This is the service lid on the back of a servo motor. It covers the encoder and wiring, keeps out solid objects of 1 mm and more (IP40) and must touch the housing metal to metal, so that the screws stay tight and the seal isn't crushed.

From the centre of the sealing face:

- Housing: 55 square, corners 3, with an opening 51 wide and 38 high.
- Four M3 threads at ±21, ±21, 9 deep. Screws are M3 × 10 with 5.5 heads and should engage about 6 mm.
- Seal: a flat rubber sheet 1 thick, 55 wide and 50 high, to be squeezed by a fifth.

Allow no more than 8 mm of added length. No load beyond handling. The motor is black outside. 1,500 a year.

A slice of the 55 square 6063-T6 section already has the right outline and corners, so only the two faces and the holes are milled. The outside is painted; the sealing side stays bare.

The seal decides the inner face. A channel 0.8 deep squeezes the 1 mm rubber by a fifth. It is 51 high, 0.5 more than the seal at each edge, and runs straight across the lid, so a cutter passes through in a line. Above and below remain two lands 2 mm wide, which meet the housing's metal and stop the squeeze.

The plate is 4 thick: an M3 × 10 screw then enters the housing by 6 mm. Holes are 3.4.

Outside, a 48 square panel stands 1 mm proud, which makes the lid 5 in all. Its corners are cut off by 11, which clears the 5.5 screw heads.

The model, in CadQuery:

```python
"""Motor lid."""

import cadquery as cq

CLEAR = {2.5: 2.9, 3: 3.4, 4: 4.5, 5: 5.5, 6: 6.6}


def corners(x, y):
    return [(x, y), (-x, y), (-x, -y), (x, -y)]


MOTOR = 55
MOTOR_R = 3
LID_T = 4
PANEL = 48
PANEL_CUT = 11
PANEL_T = 1
LID_SCREWS = corners(21, 21)
CHANNEL_H = 51
CHANNEL_DEEP = 0.8


lid = (
    cq.Workplane("XY")
    .rect(MOTOR, MOTOR)
    .extrude(LID_T)
    .edges("|Z")
    .fillet(MOTOR_R)
)

panel = (
    cq.Workplane("XY")
    .rect(PANEL, PANEL)
    .extrude(LID_T + PANEL_T)
    .edges("|Z")
    .chamfer(PANEL_CUT)
    .edges("|Z")
    .fillet(6)
)

channel = cq.Workplane("XY").box(MOTOR, CHANNEL_H, 2 * CHANNEL_DEEP)

screw_holes = (
    cq.Workplane("XY")
    .pushPoints(LID_SCREWS)
    .circle(CLEAR[3] / 2)
    .extrude(LID_T)
)

result = lid.union(panel).cut(channel).cut(screw_holes)
```
